- Top plate of a robot's frame, 880 mm up. It holds the door's spindle, drive and electronics.
- Datum: robot's centre; front is -y, sizes in mm.
- Below, 8 mm spigots with M6: spindle (0, -12); spacers (-113, 101), (89.2, 113.5), (-108.1, -121.6).
- Below, door buffers, M4: (-93.6, -110.7), (80.9, 97.3); two end switches, M3, centred at (-65, -103.2), (78.5, 67.9).
- Above, M4: cap (±178, -45), (±60, 193); light band (0, -180), (±100, -148); drive plate (-10 ±25, 78 ±29).
- Above, M3: camera (±18, -138); boards (102 ±31, -2 ±46), (-20 ±56, -62 ±36).
- The drive drops through from above: x -39 to 19, y 59 to 97.
- Cable trunk: 30 mm hole at (0, 178). Four more leads pass in 20 mm grommets.
- Room: x ±209; ahead of y -104, x ±140; front y -200.
- A forced door pushes a spacer with 90 N.
- 3,000 a year.

This plate sits at the top of a robot that must not tip, and its loads are small. In 3 mm aluminium it weighs about 1.0 kg; in steel it would be 3.0 kg.

The main field is 376 mm wide and reaches out to the cap's side screws. A tongue 256 mm wide runs forward between the doorway's cheeks to the light band, with a round front edge that ends at y -198.

A window of 62 x 42 mm lets the door's drive lift out complete, with 2 mm round its gear. Spigot holes of 8.2 mm locate spindle and spacers, which hold the door's axis upright.

The plate is laser cut flat, with no bends. M3 threads are tapped straight into the sheet, six turns deep. M4 would get only four turns, so those thirteen places have clinch nuts in 5.4 mm holes.

The part in OpenSCAD (millimetres):

```openscad
// Head plate.

$fn = 96;

PLATE_T = 3;
CLINCH_HOLE = 5.4;  // for an M4 clinch nut

function two(x, y) = [[-x, y], [x, y]];
function four(x, y) = concat(two(x, -y), two(x, y));

CHEEK_X = 143;
CHEEK_BACK = -104;
CAP_SCREWS = concat(two(178, -45), two(60, 193));
DOOR_Y = -12;
DOOR_SWING = 100;
BAND_SCREWS = concat([[0, -180]], two(100, -148));

// A place at an angle round the door's axis, from the front toward +x.
function round_door(r, angle) = [r * sin(angle), DOOR_Y - r * cos(angle)];

SPACER_D = 14;
SPIGOT_HOLE = 8.2;
HEAD_SPACER_AT = [-113, 101];  // the other two are the door's stops
TRUNK_AT = [0, 178];
GROMMET_HOLE = 30;
LEAD_HOLE = 20;
ROOF_R = 189;
MODULE = 1;
PINION_TEETH = 36;
WHEEL_TEETH = 144;
PINION_AT = [0, DOOR_Y + MODULE * (PINION_TEETH + WHEEL_TEETH) / 2];
MOTOR_PLATE_AT = [-10, PINION_AT[1]];
MOTOR_WINDOW = [62, 42];
MOTOR_PLATE_HOLES = four(25, 29);
ARM_HALF = 40;
END_SWITCH_R = 112;
END_SWITCH_IN = 4.5;
END_SWITCH_HOLES = two(5, 6);
BUFFER_R = 136;
BUFFER_OUT = 3.5;
// pushed by hand so far past either end, the arm has bent its buffer aside
// and meets a head spacer, with the teeth still in mesh
DOOR_STOP_R = 154;
DOOR_OVERRUN = 2;
DOOR_STOP_OUT = DOOR_OVERRUN + asin(SPACER_D / 2 / DOOR_STOP_R);
LOCK_LEAD = [62, 138];
BOARD_EDGE = 4;
DOOR_BOARD_AT = [102, -2];
DOOR_BOARD_SIZE = [70, 100];
TABLET_AT = [-20, -62];
TABLET_SIZE = [120, 80];
CAMERA_FEET = two(18, -138);

function moved(places, at) = [for (p = places) p + at];
function board_holes(size) = four(size[0] / 2 - BOARD_EDGE, size[1] / 2 - BOARD_EDGE);

// Under the head plate, over the arm's edge when the door is shut and when it is open.
END_SWITCH_ANGLES = [END_SWITCH_IN - ARM_HALF, DOOR_SWING + ARM_HALF - END_SWITCH_IN];

BUFFERS = [for (a = [-ARM_HALF - BUFFER_OUT, DOOR_SWING + ARM_HALF + BUFFER_OUT]) round_door(BUFFER_R, a)];
HEAD_SPACERS = [
    round_door(DOOR_STOP_R, DOOR_SWING + ARM_HALF + DOOR_STOP_OUT),
    HEAD_SPACER_AT,
    round_door(DOOR_STOP_R, -ARM_HALF - DOOR_STOP_OUT)
];
END_LEADS = [
    for (a = [END_SWITCH_IN + 3 - ARM_HALF, DOOR_SWING + ARM_HALF - END_SWITCH_IN - 3])
        round_door(END_SWITCH_R + 30, a)
];
BUTTON_LEAD = [36, 160];
LEADS = concat(END_LEADS, [BUTTON_LEAD, LOCK_LEAD]);
HEAD_NUTS = concat(CAP_SCREWS, BAND_SCREWS, moved(MOTOR_PLATE_HOLES, MOTOR_PLATE_AT));

BACK_R = 90;
CORNER_R = 8;

// Round holes; at a thread's own diameter they are tapped.
module cut(d, places) {
    for (p = places)
        translate(p) circle(d = d);
}

// Rounds the outer and the inner corners.
module rounded(r) {
    offset(r = r) offset(delta = -r)
        offset(r = -r) offset(delta = r)
            children();
}

module outline() {
    half = CAP_SCREWS[1][0] + 10;
    low = CHEEK_BACK + 4;
    high = TRUNK_AT[1] + 26;

    rounded(CORNER_R) {
        translate([0, DOOR_Y])
            intersection() {
                circle(ROOF_R - 3, $fn = 360);
                square([2 * CHEEK_X - 30, 400], center = true);
            }
        hull() {
            translate([-half, low])
                square([2 * half, high - BACK_R - low]);
            for (p = two(half - BACK_R, high - BACK_R))
                translate(p) circle(BACK_R, $fn = 360);
        }
    }
}

linear_extrude(PLATE_T)
    difference() {
        outline();
        cut(GROMMET_HOLE, [TRUNK_AT]);
        translate(MOTOR_PLATE_AT)  // the motor lifts out with its pinion
            offset(r = 4) offset(delta = -4)
                square(MOTOR_WINDOW, center = true);
        cut(LEAD_HOLE, LEADS);
        cut(SPIGOT_HOLE, concat(HEAD_SPACERS, [[0, DOOR_Y]]));
        cut(3, CAMERA_FEET);
        cut(CLINCH_HOLE, concat(HEAD_NUTS, BUFFERS));
        cut(3, moved(board_holes(DOOR_BOARD_SIZE), DOOR_BOARD_AT));
        cut(3, moved(board_holes(TABLET_SIZE), TABLET_AT));
        for (a = END_SWITCH_ANGLES)
            translate(round_door(END_SWITCH_R, a))
                rotate(a)
                    cut(3, END_SWITCH_HOLES);
    }
```
